This base carries a benchtop ultracentrifuge of 105 kg, indoors. From the machine's front left corner at bench level, x runs right, y back, z up. Units stand on its face at z 20.

- Feet, press-in nuts for 14 mm holes: (30,60), (605,60), (75,565), (605,565)
- Chamber legs, M8 from below: (240±148, 214±100)
- Pump, M5: (640±62, 440±85)
- M4: supply (205±85, 520±66), inverter (490±28, 510±78), brake resistor (170±100, 392±20), earths (370,470), (65,234)
- Control board, M3: x 485/570/655, y 95/205
- Side panels, M4: x 12, y 110/340/570; x 727, y 170/370/570. Their rear flanges fill the outer 22 mm to y 615.5
- Front cover, screwed from behind: y 38, x 300/520, z 40; it leaves x 5 to 734 free
- Rear panel, M4: y 615.5, x 60/300/520, z 40

Cooling air enters from below, at the chamber's front edge (y 68). 400 a year.

One sheet of S235 steel, 4 mm thick, is laser cut, bent and zinc plated. At that thickness an M4 thread has 4 / 0.7 = 5.7 turns, so the units screw down from above without nuts.

The front and rear edges turn up into 34 mm lips. They stiffen the sheet between the feet and take the front cover and rear panel. Suppose half the weight, 515 N, stood midway between the front feet on one lip alone: 515 × 575 / 4 / (4 × 34² / 6) = 96 MPa, against a yield of 235.

The rear lip runs only from x 24 to x 715, which leaves 2 mm to each side panel's flange. The sheet is 727 mm wide, 1 mm clear of the front cover on either side.

Sixteen slots of 44 × 8 mm under the chamber's front edge give the cooling air 16 × 338 = 5,400 mm².

The model, in CadQuery:

```python
"""Chassis. x and y run as in the machine; z = 0 is the underside of the sheet, 16 above the bench."""

import cadquery as cq

WIDTH = 739
DEPTH = 617
DECK = 20
WALL = 5
FEET = [(30, 60), (605, 60), (75, 565), (605, 565)]  # front pair, then rear pair
PANEL_T, FLANGE, CHASSIS_T, CHASSIS_Y, CHASSIS_LIP = 1.5, 22, 4, 38, 34
BACK = DEPTH - PANEL_T
SILL_RIBS = [(x, 40) for x in (300, 520)]
PANEL_SCREWS_Y = [(110, 340, 570), (170, 370, 570)]  # left, right
REAR_SILL = [(x, 40) for x in (60, 300, 520)]
CX, CY = 240, 214
TIES = [(x, y) for x in (-148, 148) for y in (-100, 100)]
BOND_Y = 20
PUMP_AT = (640, 440)
PUMP_FEET = [(x, y) for x in (-62, 62) for y in (-85, 85)]
SUPPLY_AT, SUPPLY_FEET = (205, 520), [(x, y) for x in (-85, 85) for y in (-66, 66)]
INVERTER_AT, INVERTER_FEET = (490, 510), [(x, y) for x in (-28, 28) for y in (-78, 78)]
RESISTOR_AT = (170, 392)
RESISTOR_FEET = [(x, y) for x in (-100, 100) for y in (-20, 20)]
EARTH_AT = (370, 470)
BOND_AT = (65, CY + BOND_Y)
BOARD_AT = (570, 150)
BOARD_HOLES = [(x, y) for x in (-85, 0, 85) for y in (-55, 55)]


def block(x, y, z):
    """A box from its extents."""
    return (
        cq.Workplane("XY", origin=(x[0], y[0], z[0]))
        .box(x[1] - x[0], y[1] - y[0], z[1] - z[0], centered=False)
    )


def shifted(points, by):
    return [(x + by[0], y + by[1]) for x, y in points]


PANEL_FEET = [(x, y) for x, ys in zip((12, WIDTH - 12), PANEL_SCREWS_Y) for y in ys]
UNIT_FEET = shifted(SUPPLY_FEET, SUPPLY_AT) + shifted(INVERTER_FEET, INVERTER_AT) + shifted(RESISTOR_FEET, RESISTOR_AT)

# sheet folded up at the front and the back
x_extent = (WALL + 1, WIDTH - WALL - 1)
inside = (
    block(x_extent, (CHASSIS_Y + CHASSIS_T, BACK - CHASSIS_T), (CHASSIS_T, CHASSIS_LIP))
    .edges("|X and <Z").fillet(CHASSIS_T)
)
chassis = (
    block(x_extent, (CHASSIS_Y, BACK), (0, CHASSIS_LIP))
    .edges("|X and <Z").fillet(2 * CHASSIS_T)
    .cut(inside)
)
for x in (0, WIDTH - FLANGE - 2):
    chassis = chassis.cut(block((x, x + FLANGE + 2), (BACK - 2 * CHASSIS_T, BACK), (0, CHASSIS_LIP)))

# holes in the floor; a tapped one is plain at its major diameter
chassis = (
    chassis.copyWorkplane(cq.Workplane("XY", origin=(0, 0, CHASSIS_T)))
    .pushPoints(shifted(TIES, (CX, CY))).hole(9)
    .pushPoints(FEET).hole(14)
    .pushPoints(shifted(PUMP_FEET, PUMP_AT)).hole(5)
    .pushPoints(PANEL_FEET + UNIT_FEET + [EARTH_AT, BOND_AT]).hole(4)
    .pushPoints(shifted(BOARD_HOLES, BOARD_AT)).hole(3)
)

# holes in the rear and front flanges
chassis = (
    chassis.copyWorkplane(cq.Workplane("XZ", origin=(0, BACK - CHASSIS_T, CHASSIS_T - DECK)))
    .pushPoints(REAR_SILL).hole(4, CHASSIS_T)
    .copyWorkplane(cq.Workplane("XZ", origin=(0, CHASSIS_Y, CHASSIS_T - DECK)))
    .pushPoints(SILL_RIBS).hole(4.5, CHASSIS_T)
)

# air intake
result = (
    chassis.copyWorkplane(cq.Workplane("XY", origin=(CX, 80, 0)))
    .rarray(16, 1, 16, 1)
    .slot2D(44, 8, 90)
    .cutBlind(CHASSIS_T)
)
```
